A small servo rotor needs a plate at each end of its magnet core.
- It presses onto a 22.06 mm steel seat, pushed on from the rear, and must still grip when the rotor is 100 K warmer than at assembly.
- It covers the ends of the magnets, whose outside is 45 mm. A glass band wound over the magnets runs 2 mm onto the plate and needs a firm, level base there.
- Small weights are fixed in it to balance the rotor, at any of eight evenly spaced places.
- It must not short the magnets' field, and should add little inertia.
- The front one fills the 3 mm between a shoulder of the shaft and the core; the rear one has 5 mm.
- Speed: 2,500 rpm.
- We need 24,000 a year.

Steel would lead the magnets' flux round their ends, and it is heavy. Aluminium 6061-T6 does neither, and a plain ring can be turned and parted from tube with little waste.

Aluminium grows more than the shaft: 22 mm x 12×10⁻⁶ x 100 K is nearly 0.03 mm. A 22 mm bore on the 22.06 mm seat starts with 0.06 mm of grip, so about half remains when hot.

The outside is 45 mm, level with the magnets, so the band runs onto both plates without a step. The 3 mm between shoulder and core set the thickness, which carries the band's 2 mm lap and leaves 1 mm over. The bore has a 0.3 mm chamfer at one face; that face leads when the plate is pressed on. On the rear plate it therefore lies against the magnets, where the same chamfer at the rim would leave a groove 0.3 mm wide and deep under the band: only 1.7 mm of the 2 mm lap would be level. So the rim has no chamfer and is only deburred, by 0.1 mm at most, which leaves at least 1.9 mm level.

Eight 3 mm holes go right through at radius 17, drilled in a jig. A steel slug filling one weighs 0.17 g and corrects about 3 g mm.

The model, in build123d:

```python
"""Balance plate. Its holes take the balancing weights."""

from build123d import *

POLES = 8
CORE_AF, CORE_BORE = 37, 22
MAGNET_T = 4
ROTOR_D = CORE_AF + 2 * MAGNET_T
PLATE_T, PLATE_HOLE, PLATE_HOLE_R = 3, 3, 17


def section(points, radii=None, plane=Plane.XZ):
    """A closed section to revolve or extrude; radii rounds the corners of those numbers."""
    with BuildSketch(plane) as sketch:
        with BuildLine():
            Polyline(*points, close=True)
        make_face()
        for k, radius in (radii or {}).items():
            fillet(sketch.vertices().sort_by_distance((*points[k], 0))[0], radius)
    return sketch.sketch


def ring(inner, outer, z0, z1):
    """The section of a plain ring, by its diameters."""
    return section([(inner / 2, z0), (outer / 2, z0), (outer / 2, z1), (inner / 2, z1)])


STEP_CHAMFER = 0.3

with BuildPart() as plate:
    revolve(ring(CORE_BORE, ROTOR_D, 0, PLATE_T), Axis.Z)
    # Only the bore is chamfered; the rim stays square under the band, deburred by 0.1 at most
    chamfer(plate.edges().filter_by(GeomType.CIRCLE).group_by(Axis.Z)[-1].group_by(SortBy.RADIUS)[0], STEP_CHAMFER)
    with PolarLocations(PLATE_HOLE_R, POLES):
        Hole(PLATE_HOLE / 2)

result = plate.part
```
